- Job: the loose half of a plug's cord clamp. It presses the cord onto a fixed jaw so that a 133 N pull never reaches the terminals.
- Datum: plug axis, z rearward from the mating face, y toward this jaw.
- Fixed jaw: flat face at y = 2.5, from z = 50 to 73. Its cross rib is at z = 58.5, with the cord's seat at y = -13. A removable insert raises the seat to y = -6.5, with ribs 1.6 to 4.1 mm either side of z = 58.5.
- Housing wall in front: ends at z = 50.
- Two screws along y at x = ±20.2, z = 58.5: 4.83 mm thread, 25.4 mm long, head 8 × 4.6 mm. They need 8 mm in the fixed jaw when this jaw is raised 12 mm.
- Cord: 15 to 22 mm on the insert, 21 to 29 mm without.
- Room: 40 mm from the axis when raised.
- Dry use, V-0 plastic; 200,000 yearly.

The jaw must squeeze 15 mm cord over the insert and 21 mm cord without it. Its arch therefore peaks at y = 5, which leaves 11.5 and 18 mm when closed.

It is a half-round cap moulded in toughened PA6 V0. Three cross ribs meet the cord at about z = 51.5, 65 and 71.6. The first two stand either side of the ribs below, so the jacket is bent as well as squeezed. The arch flares at the rear so that no edge cuts the cord.

The screw heads sit in 9.5 mm pockets on 5 mm floors. With the jaw raised 12 mm, 25.4 - 5 - 12 = 8.4 mm of screw is still in the fixed jaw. The back then stands 36.5 mm from the axis.

Pockets open upward and hollows downward, so the mould pulls straight along the screws without slides. Outer walls are about 2.5 mm.

The model, in FreeCAD:

```python
"""Clamp jaw."""

from math import radians, sqrt, tan

import FreeCAD as App
import Part
from FreeCAD import Vector

DRAFT = 0.75
WALL, THIN_WALL, ROOT_R = 2.5, 1.8, 0.8
PLAY = 0.2
REACH = 80  # length of a through cut
BAND_Z = (42.3, 50)
SPLIT_Y = 2.5
JAW_R = 30
JAW_DROP = 5.5
TAPER_Z = 67
JAW_EDGE = 2
CLAMP_SCREW_X, CLAMP_SCREW_Z, POCKET_D = 20.2, 58.5, 9.5
END_Z = 73
END_TAPER = 5.5
POCKET_Y = 7.5
JAW_HOLE = 5.2
SADDLE_R, SADDLE_FLARE, JAW_APEX, JAW_RIB_Z, CORING_PITCH, CORING_D, CORING_DEPTH = 15.5, 1, 5, 65, (49, 9.4), 2.4, 3
JAW_Z = BAND_Z[1] + PLAY
Y_AXIS = Vector(0, 1, 0)


def slope(length, angle=DRAFT):
    return length * tan(radians(angle))


def clamp_screw_places(y):
    return [Vector(side * CLAMP_SCREW_X, y, CLAMP_SCREW_Z) for side in (-1, 1)]


def turned(profile):
    """A solid of revolution about Z from (radius, z) points."""
    points = [Vector(r, 0, z) for r, z in profile]
    face = Part.Face(Part.makePolygon(points + points[:1]))
    return face.revolve(Vector(0, 0, 0), Vector(0, 0, 1), 360)


def drafted_block(low, high):
    """A block across the whole jaw, from the split upwards, whose front and rear lean in by the draft."""
    top, lean = SPLIT_Y + JAW_R, slope(JAW_R)
    points = [
        Vector(-REACH / 2, y, z)
        for y, z in [(SPLIT_Y, low), (top, low + lean), (top, high - lean), (SPLIT_Y, high), (SPLIT_Y, low)]
    ]
    return Part.Face(Part.makePolygon(points)).extrude(Vector(REACH, 0, 0))


def jaw_profile(radius, start, wall):
    r, end, knee = radius - wall, END_Z - wall, TAPER_Z - wall / 3
    return [(r, start), (r - slope(knee - start), knee), (r - END_TAPER * (end - knee) / (END_Z - TAPER_Z), end)]


def jaw_form(radius, wall=0):
    """The round body of a clamp jaw with its tapered end, or the room inside it."""
    body = turned([(0, BAND_Z[1]), *jaw_profile(radius, BAND_Z[1], wall), (0, END_Z - wall)])
    rims = [e for e in body.Edges if e.isClosed() and e.CenterOfMass.z > JAW_Z]
    return body.makeFillet(JAW_EDGE - wall / 2, rims)


def saddle(start):
    """The cord's way through a jaw, flared at the rear so that no edge cuts the jacket"""
    return turned([(0, start), (SADDLE_R, start), (SADDLE_R, END_Z - SADDLE_FLARE),
                   (SADDLE_R + 2 * SADDLE_FLARE, END_Z + SADDLE_FLARE), (0, END_Z + SADDLE_FLARE)])


def jaw_pockets():
    r = POCKET_D / 2
    return [Part.makeCone(r, r + slope(JAW_R), JAW_R, place, Y_AXIS) for place in clamp_screw_places(POCKET_Y)]


def front_pocket(y, inset=0):
    """Outline of the front pocket between the screw bosses, drawn in by the draft"""
    low, high = JAW_Z + WALL + inset, JAW_RIB_Z - WALL / 2 - inset
    boss_r = POCKET_D / 2 + THIN_WALL + inset
    root_r = ROOT_R - inset

    def corner(side, edge_z, centre_z):
        """Three points of a root fillet, from the straight edge to the boss"""
        boss = Vector(side * CLAMP_SCREW_X, y, CLAMP_SCREW_Z)
        reach = sqrt((boss_r + root_r) ** 2 - (CLAMP_SCREW_Z - centre_z) ** 2)
        centre = Vector(side * (CLAMP_SCREW_X - reach), y, centre_z)
        to_edge = Vector(0, 0, edge_z - centre_z).normalize()
        to_boss = (boss - centre).normalize()
        to_middle = (to_edge + to_boss).normalize()
        return [centre + direction * root_r for direction in (to_edge, to_middle, to_boss)]

    a = corner(1, low, low + root_r)
    b = corner(1, high, high - root_r)
    c = corner(-1, high, high - root_r)
    d = corner(-1, low, low + root_r)
    waist = CLAMP_SCREW_X - boss_r
    outline = [
        Part.Arc(a[0], a[1], a[2]),
        Part.Arc(a[2], Vector(waist, y, CLAMP_SCREW_Z), b[2]),
        Part.Arc(b[2], b[1], b[0]),
        Part.LineSegment(b[0], c[0]),
        Part.Arc(c[0], c[1], c[2]),
        Part.Arc(c[2], Vector(-waist, y, CLAMP_SCREW_Z), d[2]),
        Part.Arc(d[2], d[1], d[0]),
        Part.LineSegment(d[0], a[0]),
    ]
    return Part.Wire([curve.toShape() for curve in outline])


def jaw_hollow():
    """Two pockets, which leave three cross ribs; the front one ends at the screw bosses, and short round pins core the corners"""
    back = END_Z - WALL - PLAY
    depth = back - JAW_RIB_Z - WALL / 2
    front_room = Part.makeLoft(
        [front_pocket(SPLIT_Y), front_pocket(SPLIT_Y + JAW_R, slope(JAW_R))], True, True
    )
    back_room = drafted_block(back - depth, back)
    pins = [
        Part.makeCone(
            CORING_D / 2,
            CORING_D / 2 - slope(CORING_DEPTH),
            CORING_DEPTH,
            Vector(i * CORING_PITCH[0] / 2, SPLIT_Y, CLAMP_SCREW_Z + j * CORING_PITCH[1] / 2),
            Y_AXIS,
        )
        for i in (-1, 1)
        for j in (-1, 1)
    ]
    room = jaw_form(JAW_R, WALL).translated(Vector(0, -JAW_DROP, 0))
    return [front_room.common(room), back_room.common(room), *pins]


jaw = drafted_block(JAW_Z, END_Z).common(jaw_form(JAW_R).translated(Vector(0, -JAW_DROP, 0)))
screw_holes = [
    Part.makeCylinder(JAW_HOLE / 2, POCKET_Y - SPLIT_Y, place, Y_AXIS) for place in clamp_screw_places(SPLIT_Y)
]
for tool in [
    *jaw_hollow(),
    *jaw_pockets(),
    saddle(BAND_Z[0]).translated(Vector(0, JAW_APEX - SADDLE_R, 0)),
    *screw_holes,
]:
    jaw = jaw.cut(tool)

result = jaw.removeSplitter()
Part.show(result)
```
